- One of two long side members of a floor track for a robot. It carries a guide rail on its outer side and a gear rack above its inner edge.
- Datum: x from the track's centreline, z from the floor, y from the member's near end.
- End caps stand 4,360 mm apart. Foot plates lie below at z = 25; the rack's seat bars lie on z = 325, from x = 118 to 178.
- The rail's seat bar, 15 mm thick, is welded to the outer face at x = 245. It has through threads M8 at z = 255, every 80 mm from y = 60.
- Feet and cross members every 660 mm from y = 200. The drive travels inboard, out to x = 135.
- Three switch holders on the outer face: two M5 screws each, 22 mm apart, z = 102, about y = 80, 335 and 4,280.
- Load: 18 kN down through the rail, anywhere; rack thrust 5.9 kN.
- Welded, then stress-relieved at 600 °C. 60 a year.

The neighbours leave 300 mm of height and 110 mm of width. A standard 300 x 100 x 5 hollow section in S355 fits, and sawing is all the forming it needs. Its inner face stands at x = 145, 10 mm clear of the drive.

With 18 kN midway between two feet, the bending moment is 18 kN x 0.66 m / 4 = 3.0 kN·m. Over 270,000 mm³ that is 11 MPa; the thin wall's flexing beside the welds matters more.

The 54 M8 threads of the rail's seat run on through the outer wall, which gives the tap a free run-out. The six M5 threads for the switch holders use the 5 mm wall itself, one diameter of thread, enough for light brackets. All are cut after welding, so distortion does not shift them.

A 6 mm hole in the underside, midway between two feet, lets air out while the capped tube is welded and heated. Later it drains any water.

The part in CadQuery (millimetres):

```python
"""Rack tube. Its origin is the middle of its length and section, at x = 195, y = 2180, z = 175 from the brief's datum; its outer side faces -x.
SWITCH_Y and BRACKET_Y count from the track's end, 40 before the tube's near end."""

import cadquery as cq

LENGTH = 4440
MIDDLE = LENGTH / 2
SIDES = (1, -1)  # the two screws of a switch holder, either side of its middle
END_T = 20
SOLE_T = 25
FOOT_PITCH = 660
TUBE_W = 100
TUBE_H = 300
TUBE_WALL = 5
TUBE_R = 10
CAP_T = 20
TUBE_L = LENGTH - 2 * (END_T + CAP_T)
VENT_D = 6
VENT_Y = FOOT_PITCH / 2  # under each side tube, between two feet: open during welding and stress relief, and a drain afterwards
RAIL_Z = 255
RAIL_L = 4320
RAIL_PITCH = 80
RAIL_HOLES = [(k + 0.5) * RAIL_PITCH - RAIL_L / 2 for k in range(RAIL_L // RAIL_PITCH)]
CARRIAGE_Y = 730
BRACKET_PITCH = 355
BRACKET_Y = [CARRIAGE_Y + k * BRACKET_PITCH for k in (-1, 0, 1)]
SWITCH_Y = (120, BRACKET_Y[0], LENGTH - 120)  # near overtravel, home, far overtravel
HOLDER_Z = 130
HOLDER_SCREW = 28
HOLDER_PITCH = 22

TUBE_RAIL_HOLES = [(y, RAIL_Z - SOLE_T - TUBE_H / 2) for y in RAIL_HOLES]
TUBE_HOLDER_HOLES = [(y + s * HOLDER_PITCH / 2 - MIDDLE, HOLDER_Z - HOLDER_SCREW - SOLE_T - TUBE_H / 2) for y in SWITCH_Y for s in SIDES]

bore = (
    cq.Workplane("XY")
    .box(TUBE_W - 2 * TUBE_WALL, TUBE_L, TUBE_H - 2 * TUBE_WALL)
    .edges("|Y")
    .fillet(TUBE_R - TUBE_WALL)
)
outer_side = cq.Workplane("YZ", origin=(-TUBE_W / 2, 0, 0))
underside = cq.Workplane("XY", origin=(0, 0, -TUBE_H / 2))

tube = (
    cq.Workplane("XY")
    .box(TUBE_W, TUBE_L, TUBE_H)
    .edges("|Y")
    .fillet(TUBE_R)
    .cut(bore)
    .cut(outer_side.pushPoints(TUBE_RAIL_HOLES).circle(8 / 2).extrude(2 * TUBE_WALL))
    .cut(underside.pushPoints([(0, VENT_Y)]).circle(VENT_D / 2).extrude(2 * TUBE_WALL))
    .cut(outer_side.pushPoints(TUBE_HOLDER_HOLES).circle(5 / 2).extrude(2 * TUBE_WALL))
)

result = tube
```
